- Closes the opening in a robot's hollow link arm through which fitters reach the cables, and anchors the cable conduit inside.
- The opening is about 101 mm across, in a flat round boss of about 138 mm.
- Around it are four M6 threads, 13 mm deep, on a 120 mm circle at 45 degrees to the arm.
- A gasket 0.8 mm thick when fitted lies between.
- The conduit clamp hangs from a post at the centre. The post ends in an M10 stud 12 mm long, and the conduit, 35 mm across, runs about 137 mm below the cover.
- The robot's whole harness weighs about 15 kg; this clamp bears part of it, while the arm swings.
- Dust must stay out. 400 a year.

A flat disc is enough, since the boss is flat and the load is a few kilograms of cable. It is cut by laser from 6 mm 6061-T6 and painted like the arm.

At 136 mm across it stays 1 mm inside the boss all round. It leaves 4.7 mm of metal outside the 6.6 mm screw holes, and room for a gasket 16 mm wide.

The only machining is an M10 thread through the centre. The 12 mm stud fills the 6 mm plate and stands 6 mm out, which is room for a thin 5 mm lock nut. The nut matters because the swinging conduit works at the post, and four turns of thread alone could loosen. The harness can't be drawn out to be fastened on the bench side of the hole: doubled back in 101 mm, the 35 mm conduit would bend on a radius of 33 mm, less than its own diameter, and kink. So the clamp, with its post, is closed round the conduit by hand through the open hole. The cover is then turned onto the stud until its screw holes line up, and the nut locks it there.

The part in FreeCAD (millimetres):

```python
"""Hand hole cover."""

import FreeCAD as App
import Part
from FreeCAD import Vector
from math import cos, radians, sin

CLEAR = {3: 3.4, 4: 4.5, 5: 5.5, 6: 6.6, 8: 9, 10: 11, 12: 13.5, 16: 17.5, 20: 22}  # ISO 273 medium


def polar(radius, angle):
    return radius * cos(radians(angle)), radius * sin(radians(angle))


def ring(circle, count, start=0):
    """Points evenly spaced on a pitch circle of that diameter."""
    return tuple(polar(circle / 2, start + 360 * k / count) for k in range(count))


HAND_COVER_D = 136
HAND_COVER_T = 6
HAND_COVER_HOLES = ring(120, 4, 45)
HAND_COVER_POST_HOLE = 10

cover = Part.makeCylinder(HAND_COVER_D / 2, HAND_COVER_T)
holes = [Part.makeCylinder(CLEAR[6] / 2, HAND_COVER_T + 2, Vector(x, y, -1)) for x, y in HAND_COVER_HOLES]
holes.append(Part.makeCylinder(HAND_COVER_POST_HOLE / 2, HAND_COVER_T + 2, Vector(0, 0, -1)))

result = cover.cut(holes)
Part.show(result)
```
